On the end of a wrist motor's shaft, which turns at 3,030 rpm, we need a carrier for two things: a magnet ring 39 × 44 × 3 mm, and a 12 × 18 × 4 mm bearing that steadies a slow 12 mm axle coming out of the shaft. Take the shaft's end face as zero, positive outwards. The shaft is 17.01 mm across with a 13 mm bore and a 0.3 mm chamfer; a circlip on it ends at −3.5 mm. The bearing's inner end must lie at +0.7 mm and the magnet ring's underside at +3.9 mm. Another hub, nearly still, begins at +5.8 mm. The carrier has to come off again for service. Loads are slight, but both parts must run true. Yearly need: 18,000.

Both seats share the shaft's axis, so one turned piece in 6061 holds them true. The shaft bore is 17.03 mm, a close sliding fit, and two M2 set screws in the 3 mm wall lock it and let it come off again.

Between shaft and bearing stands a web 0.7 mm thick with a 15.6 mm hole. It rests on the shaft's end face over a ring 0.4 mm wide, which sets the height of both parts with no measuring. The bearing's seat is 18.02 mm, to bond its outer ring.

A thin disc reaches out to the magnet ring: 1.2 mm thick under it, with a pilot 0.5 mm high that centres it for bonding. The barrel is 23 mm across. It begins 0.3 mm past the circlip and ends 1.1 mm short of the slow hub.

The model, in FreeCAD:

```python
"""Small motor hub. The origin lies where the joint's axes cross; z points outwards, and the shaft's end face is at z = 19.6."""

import math
import FreeCAD as App
import Part
from FreeCAD import Vector

SLIP = 0.015
BOND = 0.03
BEARING_PLAY = 0.01
LEAD = 0.5
SHIELD_T = 4
LOW_POST = 18
STAR_T = 1.5
STAR_LIFT = 0.6
SHIM_T = 0.5
READER_T = 0.9
POLE_RING_T = 3
TAIL_W = 4
SET_M = 2
SET_ANGLES = (145, 215)


class Size:
    """One size of joint. Its frame: origin where the axes cross, z toward the cap, x toward the side port."""

    def __init__(s, deck, journal_r, clip_t, wave_h, tail_r, pole_bore_r, pole_r, reader_gap):
        s.journal_r, s.clip_t, s.tail_r = journal_r, clip_t, tail_r
        s.pole_bore_r, s.pole_r = pole_bore_r, pole_r
        s.shield_top = deck + SHIELD_T
        s.star = s.shield_top + STAR_LIFT
        s.shim = s.star + STAR_T + wave_h
        s.clip = s.shim + SHIM_T
        s.shaft_end = s.clip + s.clip_t + 3.5
        s.tail = s.shaft_end + 0.7
        s.board = s.shield_top + LOW_POST
        s.pole_ring = s.board - READER_T - reader_gap - POLE_RING_T
        s.shaft_screws = s.shaft_end - 1.4


def polar(r, degrees):
    return r * math.cos(math.radians(degrees)), r * math.sin(math.radians(degrees))


SMALL = Size(
    deck=7,  # housing
    journal_r=8.5,
    clip_t=1,  # brake
    wave_h=1.5,  # its clutch is set to slip at 0.3 to 0.36 N m
    tail_r=9,  # output's encoder
    pole_bore_r=19.5, pole_r=22, reader_gap=1.6,  # motor's encoder
)


def section(points):
    """A closed outline through (radius, height) points."""
    corners = [Vector(r, 0, z) for r, z in points]
    return Part.Face(Part.makePolygon(corners + corners[:1]))


def seat(r, mouth, floor, inner):
    """A bored seat with its lead-in, from the mouth to the inner edge of its shoulder."""
    return [(r + LEAD, mouth), (r, mouth + math.copysign(LEAD, floor - mouth)), (r, floor), (inner, floor)]


def motor_hub_profile(s):
    """Underside and top, each from the bore to the rim; the bore for the shaft; the seat in which the tail bearing is bonded."""
    foot, top, barrel, web = s.clip + s.clip_t + 0.3, s.tail + TAIL_W, s.tail_r + 2.5, s.journal_r - 0.7
    pilot, rim, under = s.pole_bore_r - BOND, s.pole_r - LEAD, s.pole_ring - 1.2
    return ([(barrel, foot), (barrel, under), (rim, under)],
            [(barrel, top), (barrel, s.pole_ring + LEAD), (pilot, s.pole_ring + LEAD), (pilot, s.pole_ring), (rim, s.pole_ring)],
            seat(s.journal_r + SLIP, foot, s.shaft_end, web), seat(s.tail_r + BEARING_PLAY, top, s.tail, web))


s = SMALL

under, over, bore, bearing_seat = motor_hub_profile(s)
profile = section([*under, *over[::-1], *bearing_seat, *bore[::-1]])
hub = profile.revolve(Vector(0, 0, 0), Vector(0, 0, 1), 360)
for a in SET_ANGLES:
    start = Vector(*polar(s.journal_r - LEAD, a), s.shaft_screws)
    hub = hub.cut(Part.makeCylinder(SET_M / 2, 5, start, Vector(*polar(1, a), 0)))

result = hub
Part.show(result)
```
